Driven arm that joins a tilting lamp head to its hinge. Datum: tilt axis and the arm's inner face; outward, rear and up positive, mm.

- Hinge bearing: outside 78, 10 wide, entering from the inner face. Load 240 N radial, 100 N axial.
- Drive hub: a flange 104 across seats at 14 outward, with six M4 screws on radius 46, the first 30° up from the rear. Its pilot, just under 73 across, enters by 2. Torque up to 22 N m.
- Head's front panel: inner face 35 before the axis, one M4 screw 78 above it.
- Head's rear panel: inner face 45 behind the axis, M4 screws 62 and 80 above it. All three screws lie at 7 outward.
- A fixed drum of 106 mm ends 1 mm from the arm's inner face.
- Visible, and wiped with disinfectant. One per unit, 150 a year.

Torque enters at the hub's screw circle and leaves through three screws in the arm's edges, so the arm is a solid plate: 6061 aluminium, milled from the inner face, then drilled and tapped in both edges.

Its 14 mm thickness holds the 10 mm bearing and a 4 mm lip behind it. The lip is bored to 73 mm, which stops the bearing's outer ring and also centres the hub. The seat is 77.98 mm for a light press, with a small lead-in.

Round the hinge the outline is a 55 mm radius. That leaves 16 mm of metal outside the bearing, with the hub's M4 holes in it. At 22 N m each of the six carries 22 / 0.046 / 6 = 80 N. Above, the arm is 80 mm deep, so both panels bear flat on its edges. It ends 88 mm up, 8 mm beyond the highest screw. Fillets of 8 mm ease the change from round to straight.

Tumbling and powder coat finish it, with the bearing seat, the lip's bore and the threads masked.

CAD program (FreeCAD, mm):

```python
"""Left cheek: the driven arm. The origin lies on the tilt axis at the head's middle: the arm's inner face is at x = -110 and outward is -X; y points to the rear and z up."""

import math
import FreeCAD as App
import Part
from FreeCAD import Vector

FACE_Y = -38
PANEL_T = 3
CHEEK_SCREW_X, FACE_SCREW_Z, REAR_SCREW_Z = 117, 78, (62, 80)
ROD_L = 80
BACK_Y = FACE_Y + PANEL_T + ROD_L  # the rear panel's front face
DRUM_X = (-109, 67)
BEARING = (60, 78, 10)  # thin section 61812
SEAT_D = 77.98
LIP_D = 73
CHEEK_R, CHEEK_TOP, CHEEK_X = 55, 88, 128
HUB_T = 4
HUB_SCREW_R = 46
PITCH = {3: 0.5, 4: 0.7, 5: 0.8, 6: 1, 8: 1.25, 12: 1.75}
CORE = {3: 2.5, 4: 3.3, 5: 4.2, 6: 5, 8: 6.8, 12: 10.2}
LEAD_IN = 0.4
SHORT_THREAD = 9
X, Y, Z = Vector(1, 0, 0), Vector(0, 1, 0), Vector(0, 0, 1)


def facing(point, way):
    """A place whose z points the given way: toward a screw's head, or out of a hole."""
    return App.Placement(Vector(*point), App.Rotation(Z, way))


def deeper(places, by):
    return [place * App.Placement(Vector(0, 0, -by), App.Rotation()) for place in places]


def around(radius, angles):
    return [(radius * math.cos(math.radians(a)), radius * math.sin(math.radians(a))) for a in angles]


HUB_SCREWS = [facing((-CHEEK_X, y, z), -X) for y, z in around(HUB_SCREW_R, (30, 90, 150, 210, 270, 330))]
FACE_SCREWS = [facing((-CHEEK_SCREW_X, FACE_Y, FACE_SCREW_Z), -Y)]
BACK = BACK_Y + PANEL_T
CHEEK_SCREWS = [facing((-CHEEK_SCREW_X, BACK, z), Y) for z in REAR_SCREW_Z]


def bores(places, d, depth):
    """Plain holes, to be subtracted."""
    hole = Part.makeCylinder(d / 2, depth + 0.01, Vector(0, 0, -depth))
    return [hole.transformed(place.toMatrix()) for place in places]


def tapped(places, d, depth):
    """Blind metric threads with the drilled hole beyond them, to be subtracted."""
    return bores(places, d, depth) + bores(places, CORE[d], depth + 3 * PITCH[d])


def turned(profile):
    """A solid of revolution; the profile is (radius, along the axis)."""
    points = [Vector(r, 0, z) for r, z in profile]
    face = Part.Face(Part.makePolygon(points + points[:1]))
    return face.revolve(Vector(0, 0, 0), Z, 360)


def bearing_seat(place, through, d=SEAT_D, lip_d=LIP_D, depth=BEARING[2]):
    """A seat for a thin-section bearing with a lead-in, and the bore through the lip behind it; to be subtracted."""
    r, lip = d / 2, lip_d / 2
    seat = turned([(0, 0), (r + LEAD_IN, 0), (r, -LEAD_IN), (r, -depth), (lip, -depth), (lip, -through), (0, -through)])
    return seat.transformed(place.toMatrix())


def corner_fillet(side_y, way, radius):
    """The arc between the drum's round and an upright side, with its ends on the round and on the side."""
    y = side_y + way * radius
    centre = Vector(0, y, math.sqrt((CHEEK_R + radius) ** 2 - y ** 2))
    on_round = centre * (CHEEK_R / (CHEEK_R + radius))
    on_side = Vector(0, side_y, centre.z)
    middle = centre + ((on_round + on_side) * 0.5 - centre).normalize() * radius
    return on_round, on_side, Part.Arc(on_round, middle, on_side).toShape()


def cheek_outline():
    """Round the drum and up between the head's panels."""
    front, back = FACE_Y + PANEL_T, BACK_Y
    front_round, front_side, front_fillet = corner_fillet(front, -1, 8)
    back_round, back_side, back_fillet = corner_fillet(back, 1, 8)
    front_top, back_top = Vector(0, front, CHEEK_TOP), Vector(0, back, CHEEK_TOP)
    return Part.Face(Part.Wire([
        Part.Arc(front_round, Vector(0, 0, -CHEEK_R), back_round).toShape(),
        back_fillet,
        Part.LineSegment(back_side, back_top).toShape(),
        Part.LineSegment(back_top, front_top).toShape(),
        Part.LineSegment(front_top, front_side).toShape(),
        front_fillet,
    ]))


LEFT_X = (HUB_T - CHEEK_X, DRUM_X[0] - 1)
LEFT_SEAT = facing((LEFT_X[1], 0, 0), X)
LEFT_THREADS = deeper(FACE_SCREWS + CHEEK_SCREWS, PANEL_T)

cheek = cheek_outline().translated(X * LEFT_X[0]).extrude(X * (LEFT_X[1] - LEFT_X[0]))
cheek = cheek.cut(bearing_seat(LEFT_SEAT, LEFT_X[1] - LEFT_X[0]))
cheek = cheek.cut(bores(deeper(HUB_SCREWS, HUB_T), 4, 15))
cheek = cheek.cut(tapped(LEFT_THREADS, 4, SHORT_THREAD))

result = cheek.removeSplitter()
Part.show(result)
```
